A bench instrument has a rear housing with a niche in its front. This part is the housing's right side and the column beside the niche, and a hood hinges on it. Datum: lower front outer corner; x inward, y back, z up, in mm.

- Stands on the base rim; M4 screws at x 10, y 8, 40 and 72.
- The niche starts at x 37. M3 screws hold its lining there at y 10.5, z 54.5 and 224.5.
- Rear panel against y 86.5; M3 screws at x 10, z 24.5, 144.5 and 264.5, driven from behind.
- The roof's outer face rises backward at 12° from z 280.8 at y 0. Its front lip hangs down to z 273.4. The roof lies between the side walls, flush with their top edges; its side flange, 36 mm deep, lies against this wall's inner face, and the pivot clamps the two together.
- Hood pivot at y 41, z 269.5: a 10 mm pin with flats 8 apart, facing front and back. It must not turn; the pivot clamps with 815 N and twists with 2.3 N·m.
- The hood swings 2 mm outside the wall.
- The instrument runs on mains, so the wall is earthed: an M4 stud is welded to its inner face at y 28, z 34.5, and the case screws bond the other panels to it.
- 150 a year.

One blank of 1.5 mm DC01, laser cut, bent and powder coated, does the work of wall and column together. The lands under the earth lug and the case screws are masked and stay bare, since paint there would break the earth connection. The front flange is 37 mm wide and turns back again by 18 mm. This makes a stiff channel, and its return carries two 4 mm holes for the lining's screws.

A 20 mm foot has three 5 mm holes for the M4 screws, which leaves some play to square the housing up. The rear flange is 18 mm wide, and its three 4.2 mm holes take pressed-in M3 nuts, since the panel closes the last access.

The top edge follows the roof's 12°. The front flange stops 3 mm lower, at z 277.8, where the roof's lip still hides it by 4.4 mm.

The pivot hole is 10.3 mm across its round and 8.3 mm across its flats. It keys the pin directly in the sheet, so no separate lock is needed. Nothing stands proud outside, where the hood passes.

The model, in build123d:

```python
"""Right wall. The origin is its lower front outer corner, and inward is -x. The constants give places from the machine's middle, front and bench."""

from functools import cache
from math import radians, tan
from build123d import *

WIDTH, DEPTH, BACK_Z = 410, 378, 385  # BACK_Z: the roof's rear edge
LEAN = 12  # the roof falls forward by this angle
DECK_Z = 87
TOWER_Y = 290  # front of the rear housing
NICHE_RIGHT = 168
SHEET = 1.5
SIDE_RIM = 20
WALL_RETURN = 18
WALL_FLANGE = 18
WALL_SCREW_X, WALL_SCREW_Y = 195, (298, 330, 362)
NICHE_SCREW_Y, NICHE_SCREW_Z = 300.5, (140, 310)
PANEL_SCREW_X = 195
PANEL_SCREW_Z = (110, 230, 350)
HALF, SLOPE, RIM_Z = WIDTH / 2, tan(radians(LEAN)), DECK_Z - SHEET
TURN = 2 * SHEET
PIVOT_Y, PIVOT_Z = 331, 355
PIVOT_D = 10
PIVOT_FLATS = 8
UP = (0, 0, 1)
LEFT = (-1, 0, 0)
FRONT = (0, -1, 0)
ON_FLOOR = (Align.CENTER, Align.CENTER, Align.MIN)
CLINCH_HOLE = {3: 4.2, 4: 5.4}


def roof(y):
    return BACK_Z - (DEPTH - y) * SLOPE


def rods(places, way, d, length, mode=Mode.ADD):
    with Locations(*[Plane(p, z_dir=way) for p in places]):
        Cylinder(d / 2, length, align=ON_FLOOR, mode=mode)


def holes(places, way, d, depth):
    rods(places, way, d, depth, Mode.SUBTRACT)


def panel(plane, corners, t=SHEET):
    """A flat of sheet on plane; its corners are points of the piece."""
    with BuildSketch(plane) as flat:
        Polygon(*[tuple(plane.to_local_coords(Vector(c)))[:2] for c in corners], align=None)
    extrude(flat.sketch, amount=t, dir=plane.z_dir)


def fold(plane, ends, angle, t=SHEET, radius=None):
    """A bend on the edge between ends, whose flange lies to their left; gives the flange's plane. A positive angle folds toward the plane's normal."""
    normal, radius = plane.z_dir, radius or t
    a, b = (Vector(p) - normal * (Vector(p) - plane.origin).dot(normal) for p in ends)
    axis = Axis(a + normal * (t + radius if angle > 0 else -radius), b - a if angle > 0 else a - b)
    revolve(Face(Wire.make_polygon([a, b, b + normal * t, a + normal * t])), axis, abs(angle))
    return Plane(axis.position + (a - axis.position).rotate(axis, abs(angle)), x_dir=b - a, z_dir=normal.rotate(axis, abs(angle)))


def side_wall(column):
    """A left-hand wall with its column; the origin is its outer front corner on the rim."""
    back, top = DEPTH - SHEET - TURN - TOWER_Y, lambda y: roof(TOWER_Y + y) - RIM_Z
    low = top(0) - 3
    with BuildPart() as wall:
        panel(Plane.YZ, [(0, TURN, TURN), (0, back, TURN), (0, back, top(back)), (0, TURN, top(TURN))])
        front = fold(Plane.YZ, [(0, TURN, TURN), (0, TURN, low)], 90)
        panel(front, [(TURN, 0, 0), (column - TURN, 0, 0), (column - TURN, 0, low), (TURN, 0, low)])
        inward = fold(front, [(column - TURN, 0, 0), (column - TURN, 0, low)], 90)
        panel(inward, [(0, TURN, 0), (0, WALL_RETURN, 0), (0, WALL_RETURN, low), (0, TURN, low)])
        rear = fold(Plane.YZ, [(0, back, top(back) - 3), (0, back, TURN)], 90)
        panel(rear, [(TURN, 0, TURN), (WALL_FLANGE, 0, TURN), (WALL_FLANGE, 0, top(back) - 3), (TURN, 0, top(back) - 3)])
        foot = fold(Plane.YZ, [(0, back, TURN), (0, TURN, TURN)], 90)
        panel(foot, [(TURN, TURN, 0), (SIDE_RIM, TURN, 0), (SIDE_RIM, back, 0), (TURN, back, 0)])
        holes([(HALF - WALL_SCREW_X, y - TOWER_Y, 0) for y in WALL_SCREW_Y], UP, 5, SHEET)
        holes([(column, NICHE_SCREW_Y - TOWER_Y, z - RIM_Z) for z in NICHE_SCREW_Z], LEFT, 4, SHEET)
        holes([(HALF - PANEL_SCREW_X, back + TURN, z - RIM_Z) for z in PANEL_SCREW_Z], FRONT, CLINCH_HOLE[3], SHEET)
        with BuildSketch(Plane.YZ) as keyed, Locations((PIVOT_Y - TOWER_Y, PIVOT_Z - RIM_Z)):  # takes the flats of the pivot pin
            Circle(PIVOT_D / 2 + 0.15)
            Rectangle(PIVOT_FLATS + 0.3, 2 * PIVOT_D, mode=Mode.INTERSECT)
        extrude(keyed.sketch, amount=SHEET, mode=Mode.SUBTRACT)
    return wall.part


@cache
def make_right_wall():
    with BuildPart() as wall:
        add(side_wall(HALF - NICHE_RIGHT))
        mirror(about=Plane.YZ, mode=Mode.REPLACE)
    return wall.part


result = make_right_wall()
```
